Under the worktop, a steel plate pulls a kitchen tap down. This part lies between plate and worktop, and the plate will be cut to the same outline. The datum is the centre of the worktop's hole.

- The hole is 35 mm across.
- An M8 stud hangs down 12.5 mm in front of the centre and pulls with up to 2 kN.
- Two hoses, 11 mm thick, hang 9.6 mm to each side and 4 mm behind the centre. They are already in place, with nuts 28 mm across at their ends.
- The fitter works overhead with one hand.
- The underside may be rough chipboard or stone, and now and then damp.
- The clamp must keep its grip and not mark the worktop.
- Make 30,000 a year.

The hoses hang there before the clamp goes on, so a closed ring would have to be threaded over both of their nuts. A horseshoe open to the back slips past them and needs only the stud through its 8.5 mm hole.

The slot is 33 mm wide and stops 2.5 mm in front of the centre, which clears the hoses by 1.4 mm at the sides and 1 mm in front. The outline is 54 mm wide and 47 mm long. Beside the 35 mm hole, each arm still has 9.5 mm on the worktop.

The gasket is 2 mm EPDM, soft enough to settle into a rough underside and unharmed by damp. It is cut from sheet on a steel-rule die, a cheap tool for a flat shape. The narrowest web, between stud hole and slot, is 5.75 mm, and the corners are rounded so that they don't tear.

The model, in CadQuery:

```python
"""Clamp gasket."""

import cadquery as cq

STUD_Y = -12.5
SHOE_R, SHOE_ARM, SHOE_GAP, SHOE_THROAT, SHOE_HOLE = 27, 20, 16.5, -2.5, 8.5
GASKET_T = 2
SHOE_OUTLINE = [  # x, y, corner radius
    (-SHOE_R, -SHOE_R, SHOE_R - 1), (SHOE_R, -SHOE_R, SHOE_R - 1), (SHOE_R, SHOE_ARM, 4), (SHOE_GAP, SHOE_ARM, 4),
    (SHOE_GAP, SHOE_THROAT, 7), (-SHOE_GAP, SHOE_THROAT, 7), (-SHOE_GAP, SHOE_ARM, 4), (-SHOE_R, SHOE_ARM, 4),
]
thickness = GASKET_T

shoe = cq.Workplane("XY").polyline([(x, y) for x, y, _ in SHOE_OUTLINE]).close().extrude(thickness)
for x, y, radius in SHOE_OUTLINE:
    shoe = shoe.edges("|Z").edges(cq.selectors.NearestToPointSelector((x, y, thickness / 2))).fillet(radius)
shoe = shoe.faces(">Z").workplane(origin=(0, STUD_Y, thickness)).hole(SHOE_HOLE)

result = shoe
```
